Moulded nylon walls in a servo have to hold the ends of thin steel shafts, and nylon alone would wear and let them wander. One part serves three such places. Datum: the face toward the gears, z = 0, depth positive.

- Shafts: a fixed pin of 1.995 mm that reaches 2.1 mm deep, and two journals of 1.990 mm that reach 1.6 and 1.8 mm deep and turn at up to 1,250 rpm.
- Stall loads for seconds: 215 N on the pin, 90 N on a journal.
- The face toward the gears takes their end thrust and stands 0.1 to 0.2 mm proud of the nylon.
- The nylon bosses are 6.0 mm across at the least, with 2.7 mm to the far side.
- Shafts enter blind as a cover is lowered.
- The part must not pull out, and no fitting step may follow the moulding.
- 30,000 a year.

With no fitting step allowed, the nylon has to be moulded round the bush. A collar 4.2 mm across and 0.5 thick, at the buried end, then locks it in. The body is 3.6 mm across. In a 6 mm boss the collar still has 0.9 mm of nylon round it.

Brass C360 runs well against greased steel and turns quickly from bar, which matters at 30,000 a year.

The bore is 2 mm, reamed right through, because the pin reaches 0.2 mm past the 1.9 mm length. The gear-side mouth is countersunk by 0.3 mm to catch shafts that enter blind. That leaves 1.6 mm of bore for the pin: 215 / (2 × 1.6) = 67 MPa, and the pin doesn't turn. The shorter journal bears on about 1.1 mm, for 41 MPa at stall.

The part in build123d (millimetres):

```python
"""Pin bush, drawn from its buried end: the collar starts at z = 0, and the face toward the gears, the brief's datum, is at z = 1.9."""

from build123d import *

LEAD_IN = 0.3
BUSH_D, BUSH_L, BUSH_BORE, BUSH_COLLAR_D, BUSH_COLLAR_T = 3.6, 1.9, 2, 4.2, 0.5  # moulded in; the buried collar holds them
UP = (Align.CENTER, Align.CENTER, Align.MIN)


def rims(part, z, *diameters):
    """The round edges of these diameters at one height."""
    return [e for e in part.edges().filter_by(GeomType.CIRCLE) if abs(e.arc_center.Z - z) < 1e-4 and any(abs(2 * e.radius - d) < 1e-3 for d in diameters)]


length = BUSH_L

with BuildPart() as bush:
    Cylinder(BUSH_D / 2, length, align=UP)
    Cylinder(BUSH_COLLAR_D / 2, BUSH_COLLAR_T, align=UP)
    Cylinder(BUSH_BORE / 2, length, align=UP, mode=Mode.SUBTRACT)
    chamfer(rims(bush.part, length, BUSH_BORE), LEAD_IN)

result = bush.part
```
